- This shaft carries and turns the turret of an automatic slide stainer. Depths are measured down from the turntable's underside.
- Turntable: 6 mm plate, 18 mm bore, four holes for M3 screws on a 27 mm circle. Nothing may stand above it.
- A motor hangs from the turntable, its side 16.85 mm from the axis, down to 34 mm.
- Two 6004 bearings, bore 20 mm and 12 mm wide, sit at 43 to 55 mm and 75 to 87 mm and must be held endways.
- Below them sit a 2 mm flag at 88.2 mm (20.2 mm hole with a flat 9.1 mm from the axis) and a 20 mm bore pulley from 90.2 to 108.2 mm with an M4 set screw.
- Seven thin wires run down the axis and twist through 351°.
- Torque at stall 0.26 x 6 = 1.56 N m. A rack of up to 5 N hangs 233 mm out.
- Damp air with solvent vapour. 150 a year.

Wires that twist by nearly a full turn need a way down the middle, so the shaft is hollow. I turn it from 303 stainless steel, which cuts freely and stands damp air, and drill it 15 mm right through with eased ends.

- **Journal:** 19.98 mm, so both bearings slide on and can be bonded. A 23 mm shoulder stops them above, and a groove for a 1.2 mm circlip below.
- **Head:** 33 mm across, which passes the hanging motor by 0.35 mm. It is 8 mm thick and tapped M3 right through in four places.
- **Spigot:** 17.9 mm and 5 mm long. It centres the turntable and ends 1 mm below its top.
- **Flat:** 9 mm from the axis. It takes the pulley's set screw and lines up the flag.

Where torque passes, the wall is thinnest at the flat, 1.5 mm. With about 240 mm² inside the wall's middle line, stall torque gives 1,560 / (2 x 240 x 1.5) = 2.2 MPa.

The model, in CadQuery:

```python
"""Spindle. z runs up from its lower end; the turntable's underside is at z = 109."""

import math
import cadquery as cq


def polar(r, degrees, *z):
    return (r * math.cos(math.radians(degrees)), r * math.sin(math.radians(degrees)), *z)


FOOT_H = 20
CHASSIS_T = 4
FLOOR_Z = FOOT_H + CHASSIS_T
PLATE6 = 6
LOW_PILLAR = 50
DRIVE_Z = FLOOR_Z + LOW_PILLAR
HUB_L = 44
HUB_SPIGOT = 13
HUB_Z = DRIVE_Z + PLATE6 - HUB_SPIGOT
JOURNAL = 20
CIRCLIP = 1.2
SLIP = 0.02
SPINDLE_Z, SPINDLE_BORE, SPINDLE_FLAT, SPINDLE_HEAD, SPIGOT = 45, 15, 9, 33, 18
SPINDLE_SCREWS, GROOVE_W, NECK, HEAD_L = [polar(13.5, 45 + 90 * k) for k in range(4)], 1.3, 23, 8
TABLE_Z = 154
LIFT_Z = TABLE_Z + PLATE6
GROOVE_Z, SHOULDER_Z, HEAD_Z, SPINDLE_L = [z - SPINDLE_Z for z in (HUB_Z, HUB_Z + HUB_L, TABLE_Z, LIFT_Z - 1)]  # along the spindle


def turned(*points):
    """A solid of revolution about z from its half section (r, z)."""
    return cq.Workplane("XZ").polyline(points).close().revolve(360, (0, 0), (0, 1))


seat, r, groove, bore, head, spigot = (JOURNAL - SLIP) / 2, JOURNAL / 2 - 0.02, JOURNAL / 2 - 0.5, SPINDLE_BORE / 2, SPINDLE_HEAD / 2, SPIGOT / 2 - 0.05
body = turned(
    (bore, 0.5), (bore + 0.5, 0), (r - 0.5, 0), (r, 0.5),
    (r, GROOVE_Z - GROOVE_W), (groove, GROOVE_Z - GROOVE_W), (groove, GROOVE_Z), (seat, GROOVE_Z),
    (seat, SHOULDER_Z), (NECK / 2, SHOULDER_Z), (NECK / 2, HEAD_Z - HEAD_L), (head, HEAD_Z - HEAD_L),
    (head, HEAD_Z), (spigot, HEAD_Z), (spigot, SPINDLE_L), (bore + 0.5, SPINDLE_L), (bore, SPINDLE_L - 0.5),
)
flat = cq.Workplane("XY", origin=(SPINDLE_FLAT, 0, 0)).box(5, JOURNAL, GROOVE_Z - CIRCLIP, centered=(False, True, False))
screws = cq.Workplane("XY", origin=(0, 0, HEAD_Z)).pushPoints(SPINDLE_SCREWS).circle(1.5).extrude(-HEAD_L)

result = body.cut(flat).cut(screws)
```
